Design the lengthwise bearer of a router table. Eight lie side by side at 198.6 mm centres, so we need 96 a year.

Datum is the middle of the table, at the top of the base frame. The bearer is welded to four cross members, 100 mm wide and centred at ±365 and ±1,095 mm along its length, and to two end beams whose inner faces are at ±1,725 mm. The table plates end at ±1,799 mm. Their underside lies 63 mm above the frame and is bonded down on a resin bed, nominally 3 mm thick.

Table load is 300 kg per square metre, about 0.58 N per mm of bearer. Sag between supports should stay below 0.1 mm. Plaster and wood dust fall through the table.

The plates need a broad face to bond to, and the bearer must bridge 730 mm between supports. I use rolled steel channel UPN 140, 140 × 60 mm with a 7 mm web, with its back up. The back gives a 140 mm wide bed, and the 60 mm height leaves the 3 mm for resin.

With I = 627,000 mm⁴, the sag is 5 × 0.58 × 730⁴ / (384 × 210,000 × 627,000) = 0.016 mm. A flat 7 mm strip of the same width would sag about 160 times as much. The open side faces down, so dust cannot collect inside, and the flange edges stand on the beams where they are welded.

Sawing to 3,600 mm is the only cut, and the bearer then reaches 75 mm onto each end beam. It is painted with the frame, except on its back, which stays bare for the resin.

A channel of 150 × 60 × 8 mm would give 10 mm more bed, but it is not a standard hot-rolled size and could not be sawn from stock. UPN 140 can, and it has the same height. Its flanges taper and its inner corners are round, and it is drawn so.

The part in OpenSCAD (millimetres):

```openscad
// Table channel, drawn upside down: the outer face of its back is z = 0 and its flanges point up. x runs along it from mid-length.

$fn = 96;

TOP_L = 1200;
TOP_COUNT = 3;
TABLE_L = TOP_L * TOP_COUNT;
CHANNEL_W = 140;  // rolled channel UPN 140
CHANNEL_H = 60;
CHANNEL_T = 7;
FLANGE_T = 10;  // at half the channel's height; a flange thins toward its edge
FLANGE_SLOPE = 0.08;
ROOT_R = 10;
EDGE_R = 5;

// From the middle of the channel to the inside of a flange
INSIDE_AT_BACK = CHANNEL_W / 2 - FLANGE_T - FLANGE_SLOPE * (CHANNEL_H / 2 - CHANNEL_T);
INSIDE_AT_EDGE = CHANNEL_W / 2 - FLANGE_T + FLANGE_SLOPE * CHANNEL_H / 2;

// The space between the flanges, carried on past their edges so that only its root corners round the channel
module inside() {
    above = 2 * ROOT_R;
    half_w = INSIDE_AT_EDGE + FLANGE_SLOPE * above;
    offset(r = ROOT_R) offset(delta = -ROOT_R)
        polygon([
            [-INSIDE_AT_BACK, CHANNEL_T],
            [INSIDE_AT_BACK, CHANNEL_T],
            [half_w, CHANNEL_H + above],
            [-half_w, CHANNEL_H + above]
        ]);
}

// The flange edges are rounded with extra thickness outside the back and flanges, which is then cut off to leave the outer corners sharp
module section() {
    extra = 2 * EDGE_R;
    intersection() {
        translate([-CHANNEL_W / 2, 0])
            square([CHANNEL_W, CHANNEL_H]);
        offset(r = EDGE_R) offset(delta = -EDGE_R)
            difference() {
                translate([-CHANNEL_W / 2 - extra, -extra])
                    square([CHANNEL_W + 2 * extra, CHANNEL_H + extra]);
                inside();
            }
    }
}

translate([-TABLE_L / 2, 0, 0])
    rotate([90, 0, 90])
        linear_extrude(height = TABLE_L)
            section();
```
